- Job: front end block of an air cylinder. It stops the piston, cushions it, guides the rod's gland and carries two welded lugs.
- Measure from the piston-side face, on the bore's axis, forward to the retainer at 44.45 mm.
- Tube end, 87.52 mm outside and 82.55 mm inside, stops at 3.2, around a 77 × 2.5 O-ring.
- A cushion sleeve, 33.30 mm diameter, reaches in to 24.8 mm when the piston has landed.
- The piston lands on a ring, 64 mm inside and 70 mm outside.
- The gland's 33.30 mm pilot enters 11 mm from the front, sealed by a 33.05 × 1.78 O-ring in this block.
- Four 3/8-24 tie rods on a 70.1 mm square.
- 1/2 NPT port on top, at 17.5 mm. A cushion needle and a ball check, both 3/8-24, at the sides. Both join the piston face to the port: the needle lets trapped air out, while the check shuts on trapped air and lets port air in to the piston.
- Needle and check screw each seal with a 5.5 × 1.5 O-ring on a 7.94 mm land. The check's ball is 7 mm and lifts 1 mm. A 12 × 1 bore ring keeps the needle from being screwed out.
- 17.2 bar; cushion peaks about 30 bar.
- Quantity: 1,000 a year.

One bore size does two jobs here. At 33.34 mm it pilots the gland at the front and closes on the cushion sleeve at the rear, so one setting keeps both in line.

- The sleeve seals in the first 9 mm. From 9 to 27 mm the bore opens to a 37 mm ring chamber, which leaves 1.85 mm all round the sleeve. Port, needle and check all open into it.
- Needle and check sit on opposite sides, 17.5 and 22 mm deep. A 3 mm drilling joins each to the piston face, with a shallow channel that passes under the landed piston's ring.
- The gland's O-ring groove is 36.1 mm across, which squeezes the 1.78 mm cord by about a fifth.

The block is S235 bar, 95.25 mm square, because it must weld to its lugs. It is squared, welded, and only then bored, grooved and tapped.

The part in build123d (millimetres):

```python
"""Head."""

import math
from build123d import *

IN = 25.4
SQUARE = 3.75 * IN  # the block's width and height
HEAD_T = 1.75 * IN
EDGE = 0.4  # edge break
LEAD_IN = 0.6  # chamfer at bores and spigots
CORNER = 0.8  # chamfer along the blocks' corners
DRILL_POINT = 118
TIE_SPACING = 70.1
TIE_HOLE = 9.9
TUBE_GROOVE_OD, TUBE_GROOVE_ID, TUBE_GROOVE_DEPTH = 87.6, 78.4, 3.2
PORT_MAJOR, PORT_TAPER, PORT_PITCH, PORT_DRILL = 21.22, 1 / 16, IN / 14, 18.25  # the major diameter is that at the face
PORT_SETBACK = 0.6875 * IN  # from the face that the piston lands on
PORT_THREAD_L, PORT_DRILLED, PORT_THROAT = 13.6, 21, 14
PORT_TAPPED = PORT_THREAD_L + 2 * PORT_PITCH  # with the tap's lead
PORT_MOUTH = 22.4
PORT_THREAD = round(PORT_MAJOR - PORT_TAPER * PORT_THREAD_L, 1)  # the pipe tap cuts the taper, but the port is drawn parallel at its small end
HEAD_BORE = 1.3125 * IN  # pilots the gland at the front, takes the cushion sleeve at the rear
CHAMBER_D, CHAMBER_FROM, CHAMBER_TO = 37, 9, 27  # ring chamber under the port
GLAND_RING_GROOVE_D, GLAND_RING_GROOVE_W, GLAND_RING_SETBACK = 36.1, 2.4, 2.5
VALVE_THREAD = 0.375 * IN
VALVE_DRILL = 8.5
VALVE_SINK_D = 10
VALVE_MOUTH, VALVE_MOUTH_DEPTH, VALVE_EDGE = 12, 2.6, 0.2  # takes a needle's stop ring, or the check screw's head
STOP_GROOVE_D, STOP_GROOVE_W, STOP_SETBACK = 12.5, 1.1, 1  # DIN 472, 12 x 1
VALVE_TAPPED, VALVE_DRILLED = 12, 13.6  # the tap's tip goes over two pitches past the thread of a shut needle
VALVE_BORE, VALVE_REAMED, VALVE_LEAD_ANGLE = 8, 25.9, 30
VALVE_PILOT, VALVE_DEPTH = 7.8, 26.5
SEAT_D = 4
SEAT_DEPTH = VALVE_DEPTH + (VALVE_PILOT - SEAT_D) / 2 / math.tan(math.radians(DRILL_POINT / 2))
BYPASS_D, BYPASS_R = 3, 26.5  # drilling from the piston side; it enters past the valve's O-ring and short of the lifted ball's middle, so that the ball can't cover it
CHANNEL_W, CHANNEL_DEPTH, CHANNEL_R = 5, 0.8, 35  # leads under a landed piston's landing ring, from its dish to its rim
CHECK_SETBACK = 22
HEAD_NEEDLE = (-1, PORT_SETBACK)
HEAD_CHECK = (1, CHECK_SETBACK)
HEAD_VALVES = (HEAD_NEEDLE, HEAD_CHECK)


def half_section(points):
    """A half section, as (radius, z), to be turned about Z."""
    with BuildSketch(Plane.XZ) as section:
        with BuildLine():
            Polyline(*points, close=True)
        make_face()
    return section.sketch


def drill_cone(d):
    return d / 2 / math.tan(math.radians(DRILL_POINT / 2))


def port_section():
    """A port, with z from the bore's axis."""
    top, sink = SQUARE / 2, (PORT_MOUTH - PORT_THREAD) / 2
    return half_section([
        (0, top), (PORT_MOUTH / 2, top), (PORT_THREAD / 2, top - sink), (PORT_THREAD / 2, top - PORT_TAPPED),
        (PORT_DRILL / 2, top - PORT_TAPPED), (PORT_DRILL / 2, top - PORT_DRILLED),
        (PORT_THROAT / 2, top - PORT_DRILLED - drill_cone(PORT_DRILL - PORT_THROAT)), (PORT_THROAT / 2, 0), (0, 0)])


def valve_section():
    """A valve cavity: mouth, thread, seal bore, seat and the hole behind it, with z from the bore's axis."""
    top, sink = SQUARE / 2, (VALVE_SINK_D - VALVE_THREAD) / 2
    floor = top - VALVE_MOUTH_DEPTH
    lead = (VALVE_DRILL - VALVE_BORE) / 2 / math.tan(math.radians(VALVE_LEAD_ANGLE))  # lets the O-ring in
    return half_section([
        (0, top), (VALVE_MOUTH / 2 + VALVE_EDGE, top), (VALVE_MOUTH / 2, top - VALVE_EDGE), (VALVE_MOUTH / 2, floor),
        (VALVE_SINK_D / 2, floor), (VALVE_THREAD / 2, floor - sink), (VALVE_THREAD / 2, top - VALVE_TAPPED),
        (VALVE_DRILL / 2, top - VALVE_TAPPED), (VALVE_DRILL / 2, top - VALVE_DRILLED),
        (VALVE_BORE / 2, top - VALVE_DRILLED - lead), (VALVE_BORE / 2, top - VALVE_REAMED),
        (VALVE_PILOT / 2, top - VALVE_REAMED), (VALVE_PILOT / 2, top - VALVE_DEPTH), (SEAT_D / 2, top - SEAT_DEPTH), (SEAT_D / 2, 0), (0, 0)])


def turned(section):
    with BuildPart() as solid:
        revolve(section, Axis.Z)
    return solid.part


def square_block(thickness):
    """The squared blank with its tie rod holes, below z = 0, with Y up."""
    with BuildPart() as block:
        with BuildSketch() as outline:
            Rectangle(SQUARE, SQUARE)
            chamfer(outline.vertices(), CORNER)
        extrude(amount=-thickness)
        ends = block.edges().group_by(Axis.Z)
        chamfer(ends[0] + ends[-1], EDGE)
        with Locations(Plane.XY.offset(-thickness).reverse()):
            with GridLocations(TIE_SPACING, TIE_SPACING, 2, 2):
                CounterSinkHole(TIE_HOLE / 2, TIE_HOLE / 2 + EDGE, counter_sink_angle=90)
    return block.part


def end_block(thickness, valves, needle):
    """The block with its tube groove, port and valves. z = 0 is the face that the piston lands on."""
    port, valve = turned(port_section()), turned(valve_section())
    blank = square_block(thickness)
    with BuildPart() as block:
        add(blank)
        with BuildSketch():  # groove for the tube and its O-ring
            Circle(TUBE_GROOVE_OD / 2)
            Circle(TUBE_GROOVE_ID / 2, mode=Mode.SUBTRACT)
        extrude(amount=-TUBE_GROOVE_DEPTH, mode=Mode.SUBTRACT)
        chamfer(block.edges().filter_by(GeomType.CIRCLE).group_by(Axis.Z)[-1].sort_by(SortBy.RADIUS)[-2:], EDGE)
        with Locations(Plane((0, 0, -PORT_SETBACK), z_dir=(0, 1, 0))):
            add(port, mode=Mode.SUBTRACT)
        for side, setback in valves:  # cushion valves with their drillings
            with Locations(Plane((0, 0, -setback), z_dir=(side, 0, 0))):
                add(valve, mode=Mode.SUBTRACT)
            with Locations((side * BYPASS_R, 0, 0)):
                Cylinder(BYPASS_D / 2, setback, align=(Align.CENTER, Align.CENTER, Align.MAX), mode=Mode.SUBTRACT)
            with BuildSketch():
                with Locations((side * (BYPASS_R + CHANNEL_R) / 2, 0)):
                    SlotCenterToCenter(CHANNEL_R - BYPASS_R, CHANNEL_W)
            extrude(amount=-CHANNEL_DEPTH, mode=Mode.SUBTRACT)
        side, setback = needle
        with BuildSketch(Plane((side * (SQUARE / 2 - STOP_SETBACK), 0, -setback), z_dir=(side, 0, 0))):  # groove for the needle's stop ring
            Circle(STOP_GROOVE_D / 2)
        extrude(amount=-STOP_GROOVE_W, mode=Mode.SUBTRACT)
    return block.part


r, ring = HEAD_BORE / 2, -HEAD_T + GLAND_RING_SETBACK
block = end_block(HEAD_T, HEAD_VALVES, HEAD_NEEDLE)
with BuildPart() as head:
    add(block)
    revolve(half_section([  # cushion land, ring chamber, gland seat with its O-ring groove
        (0, 0), (r + LEAD_IN, 0), (r, -LEAD_IN), (r, -CHAMBER_FROM), (CHAMBER_D / 2, -CHAMBER_FROM), (CHAMBER_D / 2, -CHAMBER_TO), (r, -CHAMBER_TO),
        (r, ring + GLAND_RING_GROOVE_W), (GLAND_RING_GROOVE_D / 2, ring + GLAND_RING_GROOVE_W), (GLAND_RING_GROOVE_D / 2, ring), (r, ring),
        (r, -HEAD_T + LEAD_IN), (r + LEAD_IN, -HEAD_T), (0, -HEAD_T)]), Axis.Z, mode=Mode.SUBTRACT)

result = head.part
```
